- Closes a magnet into the outer link of a toy's drawing arm, where the link sits on a stub and comes off when knocked. The magnet must never get out: a child could swallow it.
- Datum: the joint plane between link and stub.
- Above it, the link has a pocket 1.15 mm deep: 9.9 mm round, with two opposite slots that make it 12.5 mm long and 3.1 mm wide. An 8 × 4 mm magnet lies behind it in a bore 8.15 mm wide, which leaves a ledge round the magnet for this piece.
- Below it, the stub has a recess 6.6 mm long and 4.1 mm wide, square to those slots. Its ends slope in at 45° to a length of 5.3 mm. A second magnet lies bare at 1.15 mm depth and must not be touched.
- The piece should stand in that recess without stopping the link from riding out lengthwise.
- The magnets attract with an estimated 6.5 N, which presses on this piece.
- The link is ABS. 100,000 a year.

Safety decides the fastening: the lid is welded in with ultrasound, which no child can undo. That calls for the link's own plastic, so it is moulded in ABS. On the lid's back stands an energy director, a pointed ridge 0.3 mm high and 0.6 mm wide on a 9 mm circle, which melts into the ledge; with a flat back the weld couldn't be trusted to keep the magnet in. The ridge gives 2.5 mm³ of melt, and the gap round the magnet has room for 7.6 mm³, so the lid can sink home.

The lid is 9.8 mm round and 1.1 mm thick. Its face stops 0.05 mm short of the joint plane, so that face never holds link and stub apart. More thickness would cost pull, since the magnets' distance grows with it. Two lugs, 12.4 mm over their ends, clock it in the slots.

A key, 3.8 mm wide, stands 0.65 mm past the joint plane into the stub's recess. That leaves 0.5 mm to the bare magnet, so the two never knock together. The key's ends slope at 45° like the recess, and a hard knock slides the link up and out. If they lay on the recess's slopes with no gap, a key 0.1 mm too long would lift the link by 0.05 mm. So each end is cut back by 0.1 mm, which leaves the key 6.4 mm long at the joint plane. The link can shift lengthwise by that 0.1 mm before a slope meets it, which is little beside the width of a felt pen's line.

The tool parts at the lid's back. One lug is cut back 0.6 mm to a flat for the gate, so what the gate leaves stays inside the pocket.

The model, in CadQuery:

```python
"""Magnet holder. The outer link's lid, over z = 0. It shuts its magnet in, and its key stands in the stub's recess"""

import cadquery as cq

GATE_FLAT = 0.6  # an edge gate lies on a flat, so far inside the outline
RECESS, KEY_H = (6.6, 3.8), 0.6  # the key's and the recess's ends are ramps of 45 degrees
KEY_GAP = 0.1  # lengthwise, between each end of the key and the recess's ramp
LID_D, LID_LUGS, LID_T, LID_SINK = 9.8, (12.4, 3), 1.1, 0.05
DIRECTOR_D, DIRECTOR_W, DIRECTOR_H = 9, 0.6, 0.3  # the energy director: its circle, and the ridge's width and height
FAR = 130


def gate_flat(body, rear):
    """Cuts the body back from its end at y = rear, so that what the gate leaves stands clear"""
    beyond = cq.Workplane("XY", origin=(0, rear - GATE_FLAT, 0)).box(FAR, FAR, FAR, centered=(True, False, True))
    return body.cut(beyond)


def lid():
    """A magnet's lid with the two lugs that clock it."""
    plane = cq.Workplane("XY", origin=(0, 0, LID_SINK))
    lugs = plane.slot2D(LID_LUGS[0], LID_LUGS[1], 90).extrude(LID_T)
    return plane.circle(LID_D / 2).extrude(LID_T).union(lugs)


def key(more=0.0, gap=0.0):
    """The key of the outer link's lid, under the coupling's face, with its ends cut back by the gap; with more at its sides and no gap, the recess for it."""
    half, depth = RECESS[0] / 2 - gap, LID_SINK + KEY_H
    return (
        cq.Workplane("XZ")
        .polyline([(-half - LID_SINK, LID_SINK), (depth - half, -depth), (half - depth, -depth), (half + LID_SINK, LID_SINK)])
        .close()
        .extrude(RECESS[1] / 2 + more, both=True)
    )


# the energy director, which melts into the link's ledge
back = LID_SINK + LID_T
director = (
    cq.Workplane("XZ")
    .polyline([((DIRECTOR_D - DIRECTOR_W) / 2, back), ((DIRECTOR_D + DIRECTOR_W) / 2, back), (DIRECTOR_D / 2, back + DIRECTOR_H)])
    .close()
    .revolve(360, (0, 0, 0), (0, 1, 0))
)

holder = gate_flat(lid(), LID_LUGS[0] / 2).union(director).union(key(gap=KEY_GAP))

result = holder
```
